- Takes up the play between a robot's forearm gear and its pinion: eight springs turn this wheel against the main one until both flanks of the pinion are touched.
- Main wheel: module 1.25, 96 teeth, one of them centred at 0°. This wheel lies flat on its face (height 0) and turns on its 79.96 mm hub.
- A retaining ring on the hub begins at 5.15 mm.
- Pinion: 17 teeth, 70.625 mm from the axis, reaching to 5 mm.
- Springs: 6 mm thick, 14 mm long fitted, 82 N each, at 48 mm radius from 22.5° on, every 45°. Half their thickness stands out of the main wheel, which holds their clockwise ends, seen from the retaining ring.
- For assembly a 4 mm pin through the main wheel, at 52 mm radius and 180°, holds the teeth in line.
- Runs in oil at up to 67 rpm; 1,500 wanted yearly.

To share the pinion, the wheel copies the main gear's 96 teeth at module 1.25. Between face and retaining ring there is room for 5 mm, which leaves 0.15 mm to turn freely.

The springs give 8 × 82 N × 48 mm = 31 N m, or 525 N at the teeth. That is light work for a 5 mm face in case-hardened 16MnCr5.

Each spring needs a pocket 3.1 mm deep, so 1.9 mm of floor remains. The pocket is 15 mm long: one end pushes on the spring, and the other stands 1 mm clear so that the wheels can shift. A 4 mm hole takes the setting pin.

A ring this thin would warp in a free quench. It is therefore carburised and quenched in a press, then ground in the 80 mm bore and on both faces, so that it slides flat.

CAD program (FreeCAD, mm):

```python
"""J4 split wheel. The main wheel's face, height 0 in the brief, lies at z = 29."""

import math

import FreeCAD as App
import Part
from FreeCAD import Vector

UP = Vector(0, 0, 1)
LEAD_IN = 0.4


def polar(radius, angle, z=0):
    return Vector(radius * math.cos(math.radians(angle)), radius * math.sin(math.radians(angle)), z)


# Split wheel
MODULE, COUNT = 1.25, 96
START, END = 29, 34
THINNED = 0.06  # modules off each tooth: a mesh bears 0.165 modules of growth, ovality and centre error before it binds
PITCH_RADIUS = MODULE * COUNT / 2
TIP_RADIUS = MODULE * (COUNT + 2) / 2
BORE = 80

SPLIT_SPRING = {"wire": 1.2, "outer": 6, "active_coils": 7, "free_length": 17, "fitted_length": 14}  # 82 N each
SPRING_RADIUS, SPRING_ANGLES = 48, [22.5 + 45 * k for k in range(8)]


def turn():
    """The blank, with a lead-in on each corner; its seam lies in a tooth gap."""
    outer, inner = TIP_RADIUS, BORE / 2
    points = [
        (outer - LEAD_IN, START),
        (outer, START + LEAD_IN),
        (outer, END - LEAD_IN),
        (outer - LEAD_IN, END),
        (inner + LEAD_IN, END),
        (inner, END - LEAD_IN),
        (inner, START + LEAD_IN),
        (inner + LEAD_IN, START),
    ]
    points = [Vector(r, 0, z) for r, z in points]
    section = Part.Face(Part.makePolygon(points + points[:1]))
    return section.revolve(Vector(0, 0, 0), UP, 360).rotated(Vector(0, 0, 0), UP, 180 / COUNT)


def half_gap(module, count, r, backlash):
    """Half the angle of an involute tooth gap at radius r; 20 degrees pressure angle."""
    involute = lambda a: math.tan(a) - a
    pitch, pressure = module * count / 2, math.radians(20)
    return math.degrees(math.pi / 2 / count + backlash / 2 / pitch - involute(pressure) + involute(math.acos(min(1, pitch * math.cos(pressure) / r))))


def gap_face(flank):
    """A tooth gap from the points of one flank, root first: an arc and its run-out."""
    other = [Vector(p.x, -p.y, p.z) for p in flank]
    return Part.Face(Part.Wire([
        Part.makeLine(other[0], flank[0]),
        Part.Arc(*flank[:3]).toShape(),
        Part.makeLine(flank[2], flank[3]),
        Part.makeLine(flank[3], other[3]),
        Part.makeLine(other[3], other[2]),
        Part.Arc(*other[2::-1]).toShape(),
    ]))


def hob():
    """Spur teeth, one of them on +x. They are finish-hobbed, not ground"""
    root = PITCH_RADIUS - 1.25 * MODULE
    radii = [root, PITCH_RADIUS, TIP_RADIUS + 0.05, TIP_RADIUS + 0.3 * MODULE]
    flank = [polar(r, half_gap(MODULE, COUNT, r, THINNED * MODULE), START) for r in radii]
    gap = gap_face(flank).extrude(UP * (END - START))
    return [gap.rotated(Vector(0, 0, 0), UP, 360 * (k + 0.5) / COUNT) for k in range(COUNT)]


def spring_pockets(radius, angles):
    """Half of each spring lies in either wheel; one end bears on the main wheel, the other on the split wheel."""
    half, r = SPLIT_SPRING["fitted_length"] / 2, SPLIT_SPRING["outer"] / 2
    pocket = Part.makeBox(2 * (r + 1.6), 2 * half + 1, r + 0.1, Vector(radius - r - 1.6, -(half + 1), START))
    pocket = pocket.makeFillet(1.6, [e for e in pocket.Edges if e.BoundBox.ZLength > 1])
    return [pocket.rotated(Vector(0, 0, 0), UP, angle) for angle in angles]


SETTING_HOLE = polar(SPRING_RADIUS + 4, 180, START)  # a pin holds both wheels' teeth in line until the pinion is in

piece = turn()
piece = piece.cut(hob())
piece = piece.cut([*spring_pockets(SPRING_RADIUS, SPRING_ANGLES), Part.makeCylinder(4 / 2, END - START, SETTING_HOLE)])

result = piece
Part.show(result)
```
